- Circuit board under a robot car's deck, joining controller, motor driver, switch, battery and all leads. 1,000 a year.
- Datum: its middle, x to the car's left, y forward.
- Controller strips: two rows of 15 pins, 2.54 mm pitch, at y = 31.5 ± 7.62.
- Switch: three pins, 3 mm apart, about (−12.5, 17). Battery leads arrive through a deck opening, 18 × 6 mm, at (12, 17).
- M3 screws from the deck: (±13, 31.5), (±9, −5), (0, −33). The driver hangs below on four M3 standoffs, 37 mm square, about (0, −22).
- Keyed sockets at 2 mm pitch: six 2-way, five 3-way, three 4-way, one 7-way. One 3-way at 2.5 mm for the servo.
- Screw heads leave 55 mm across and 97 mm along.
- Up to 2 A from the battery, a 9 V block; at 2 A, only 5.2 V is left behind the fuse and switch. The board also carries the fuses and the supply that makes 5.3 V for the servo and 5 V for the controller, the modules and the driver's logic. While the battery sags, the 5 V must stay at 4.8 V or more.

Sixteen sockets, the controller and the driver have to be joined in a space the size of a playing card, so this is an etched board: FR4, 1.6 mm thick, with two copper layers.

At 53 × 92 mm it keeps 1 mm from the screw heads at each side and 2.5 mm at each end. The corners have a 3 mm radius.

Sockets with three or more ways stand along the edges, so their plugs go in from the side. The 2-way ones stand in two rows in the front half, clear of the driver, and take their plugs from below.

Nine 3.2 mm holes take the deck screws and the standoffs. Pin holes follow the pins: 0.75 mm for the 0.5 mm posts of the small sockets, 0.95 mm for the servo's 0.64 mm posts, 1.0 mm for the controller strips, 1.1 mm for the switch and 0.85 mm for the battery leads. There are none for the fuses and the supply, so these must be surface-mount parts.

CAD program (FreeCAD, mm):

```python
"""Deck board. z = 0 is its upper face, and z points to the floor.

The lists of places count y to the rear; its sign is turned where the holes are made, so the finished board has y forward.
"""

import FreeCAD as App
import Part
from FreeCAD import Vector

SIDES = (-1, 1)
GRID = 21
PIN = 2.54  # pitch of the controller strips
NANO_Y = -1.5 * GRID
NANO_PINS, NANO_ROWS = 15, 6 * PIN
SWITCH_AT = (-12.5, -17)
PCB = 1.6
SWITCH_PITCH = 3
DRIVER_Y = 22
DRIVER_HOLES = 37
PH_PITCH = 2
PH_MOUTH = 6.25
XH_PITCH = 2.5
XH_MOUTH = 9.2
BOARD_W, BOARD_L, BOARD_CORNER = 53, 92, 3
BOARD_HOLE, STRIP_DRILL, SWITCH_DRILL, PH_DRILL, XH_DRILL, LEAD_DRILL = 3.2, 1, 1.1, 0.75, 0.95, 0.85
FRONT_SCREWS = [(s * 13, NANO_Y) for s in SIDES]  # their heads lie under the controller
HOLDER_SCREWS = [(-9, 5), (9, 5), (0, 33)]  # under the battery; they hold its holder too
STANDOFFS = [(x * DRIVER_HOLES / 2, DRIVER_Y + y * DRIVER_HOLES / 2) for x in SIDES for y in SIDES]
BATTERY_PADS_AT, BATTERY_PAD_PITCH = (8.5, -17.6), 4.2  # under the deck's opening; plus is the one toward the car's right, at x = 6.4
PORT_X, PORT_Y = BOARD_W / 2 - PH_MOUTH, BOARD_L / 2 - PH_MOUTH
NOSE_PORT_Y, MIDDLE_PORT_Y, WING_PORT_Y, LAMP_PORT_X = -40.5, -30.5, -20.5, 4.5
CROSS_PORT_Y, CROSS_PORT_PITCH = -11, 11
PORTS = {
    "right line": (-PORT_X, NOSE_PORT_Y, -90, "+5V GND A0"),
    "radio": (-PORT_X, MIDDLE_PORT_Y, -90, "+5V GND D0 RX"),
    "right sound": (-PORT_X, WING_PORT_Y, -90, "+5V GND A6"),
    "left line": (PORT_X, NOSE_PORT_Y, 90, "+5V GND A7"),
    "ranger": (PORT_X, MIDDLE_PORT_Y, 90, "+5V GND D7 D8"),
    "receiver": (PORT_X, WING_PORT_Y, 90, "+5V GND D4"),
    "left sound": (PORT_X, 16, 90, "+5V GND A3"),
    "gyro": (PORT_X, 26, 90, "+5V GND A5 A4"),
    "servo": (9, BOARD_L / 2 - XH_MOUTH, 0, "+5V3 GND D9"),
    "driver": (-5.5, PORT_Y, 0, "+9V GND +5V D11 D6 D5 D3"),
    "green": (-LAMP_PORT_X, NANO_Y, 0, "GND D12"),
    "yellow": (LAMP_PORT_X, NANO_Y, 0, "GND D2"),
    **{name: ((k - 1.5) * CROSS_PORT_PITCH, CROSS_PORT_Y, 0, f"GND {pin}")
       for k, (name, pin) in enumerate((("buzzer", "D10"), ("right light", "A2"), ("red", "D13"), ("left light", "A1")))}}
WAYS = {name: len(pins.split()) for name, (*_, pins) in PORTS.items()}
IN_WORDS = {2: "Two", 3: "Three", 4: "Four", 7: "Seven"}
KIND = {**{name: f"{IN_WORDS[ways]} way" for name, ways in WAYS.items()}, "servo": "XH"}
PORT_PITCH = {**dict.fromkeys(PORTS, PH_PITCH), "servo": XH_PITCH}
ON_BOARD = {name: App.Placement(Vector(x, -y, 0), App.Rotation(Vector(0, 0, 1), turn))
            for name, (x, y, turn, _) in PORTS.items()}


def row(count, y=0, x=0, pitch=PIN):
    return [(x + (k - (count - 1) / 2) * pitch, y) for k in range(count)]


drills = {
    BOARD_HOLE: FRONT_SCREWS + HOLDER_SCREWS + STANDOFFS,
    STRIP_DRILL: [p for s in SIDES for p in row(NANO_PINS, NANO_Y + s * NANO_ROWS / 2)],
    SWITCH_DRILL: row(3, SWITCH_AT[1], SWITCH_AT[0], SWITCH_PITCH),
    LEAD_DRILL: row(2, BATTERY_PADS_AT[1], BATTERY_PADS_AT[0], BATTERY_PAD_PITCH)}

board = Part.makeBox(BOARD_W, BOARD_L, PCB, Vector(-BOARD_W / 2, -BOARD_L / 2, 0))
board = board.makeFillet(BOARD_CORNER, [e for e in board.Edges if e.BoundBox.ZLength > PCB / 2])

holes = []
for drill, places in drills.items():
    for x, y in places:
        holes.append(Part.makeCylinder(drill / 2, PCB, Vector(x, -y, 0)))
for name, place in ON_BOARD.items():
    drill = XH_DRILL if KIND[name] == "XH" else PH_DRILL
    for x, y in row(WAYS[name], pitch=PORT_PITCH[name]):
        holes.append(Part.makeCylinder(drill / 2, PCB, place.multVec(Vector(x, y, 0))))

result = board.cut(holes)
Part.show(result)
```
